The lower arm of our robot lands on acetal pads at the ends of its travel. Each pad is 34 mm thick and held by two M8 cap screws. Acetal creeps, so the screws would work loose if they clamped it directly. Design the piece that goes between screw and pad.

From the metal face under the pad: the hole is 13 mm across up to 14 mm, then 20 mm across to the pad's outer face. The screw head is 13 mm across and 8 mm high, and must stay at least 5 mm below that outer face, which gets struck. Each screw is tightened to 8 kN. There are four per robot, so 1,200 a year, in dusty halls.

A flanged steel sleeve carries the screw's force straight to the metal below. Its body is 12.8 mm across and 14 mm long, the same as the pad's ledge, so it stands on the metal while its 19 mm head keeps the pad from lifting. The acetal is held but not squeezed.

The bore is 9 mm for the M8. At the foot, inside the 0.5 mm chamfer, 46 mm² remain: 8 kN gives 175 MPa, which S235 stands, though there is no room for a much tighter screw.

The head is 2 mm thick, so the screw's head ends 24 mm up and stays 10 mm below the struck face. All surfaces are round about one axis, so it is turned from bar and parted off.

The part in CadQuery (millimetres):

```python
"""Pad sleeve. Takes the screw's force off the plastic"""

import cadquery as cq

PAD_SLEEVE_SECTION = [(9, 0), (12.8, 0), (12.8, 14), (19, 14), (19, 16), (9, 16)]  # (d, z)

result = (
    cq.Workplane("XZ")
    .polyline([(d / 2, z) for d, z in PAD_SLEEVE_SECTION])
    .close()
    .revolve(360, (0, 0), (0, 1))
    .faces("<Z")
    .edges(cq.selectors.RadiusNthSelector(-1))
    .chamfer(0.5)
    .faces(">Z")
    .edges(cq.selectors.RadiusNthSelector(-1))
    .chamfer(0.5)
)
```
